Formed ASA body shells, about 2 kg each, are tied to a robot's aluminium decks by four of these parts apiece, some standing on a deck and some hanging beneath one. Each is held by an M4 screw into the deck, 191 mm from the robot's axis, while the shell's inner face lies at a radius of 208 mm but varies by up to 1.5 mm either way; the front shell is bonded on for good, whereas the rear shell comes off for service and has 4.5 mm holes 7 mm from the deck's face, and one part must serve both. The robots shake in vans, and two shells on 200 robots take 1,600 a year.

One shape can do both jobs if it offers a glue face and a thread in the same place. The outer face, 18 mm wide and 14 mm high, is curved to the shell's 208 mm radius. In its middle a hole of 5 mm, 10 mm deep, takes a brass M4 insert for the removable shell. It lies 7 mm from both ends, so the lug fits above or below a deck.

The deck's screw passes through an upright slot, 4.5 mm wide and 7.5 mm long. It lets the lug slide 1.5 mm in or out until it meets the shell. Between slot and insert hole 3.2 mm of wall remains.

ASA bonds to the ASA shell. The lug is printed upright, so a pull on the shell runs along the layers, and solid, because the deck's screw squeezes it. The bare screw would crush it, though: a cap head of 7 mm finds only about 10 mm² of ASA beside the slot, and at 1 N m its 1,250 N press there with 125 MPa, where ASA yields at about 40. So the deck's screw has a button head on a steel washer of 12 x 1 mm, which spreads the force over about 80 mm², at 16 MPa, and with the head stands no higher than a cap head. The screw is 20 mm long, so that 5 mm of thread still reach into the deck.

The part in OpenSCAD (millimetres):

```openscad
// Shell lug. The origin is the middle of the slot, on the lower end; the robot's axis stands at y = 191, and the shell lies toward -y.

$fn = 96;

WALL = 3;
BODY_R = 211;
LUG_H = 14;
LUG_W = 18;
LUG_SCREW_R = 191;
LUG_SLOT = 3;
INSERT_D = 5;
INSERT_L = 8;
CLEAR_4 = 4.5;  // ISO 273 medium
eps = 0.01;

module window(half, y0, y1, r) {
    offset(r) offset(delta = -r)
        translate([-half, y0]) square([2 * half, y1 - y0]);
}

module slot(length, d) {
    hull()
        for (y = [-length / 2, length / 2])
            translate([0, y]) circle(d = d);
}

module outline() {
    difference() {
        intersection() {
            translate([0, LUG_SCREW_R]) circle(BODY_R - WALL, $fn = 1440);
            window(LUG_W / 2, -30, 7, 3);
        }
        slot(LUG_SLOT, CLEAR_4);  // the screw's head bears on a 12 x 1 washer
    }
}

// A hole from the lug's outer face into the material behind it.
module insert_hole(d, depth) {
    translate([0, LUG_SCREW_R - (BODY_R - WALL) + depth, LUG_H / 2])
        rotate([90, 0, 0])
            cylinder(d = d, h = depth + eps);
}

difference() {
    linear_extrude(LUG_H) outline();
    insert_hole(INSERT_D, INSERT_L + 2);
}
```
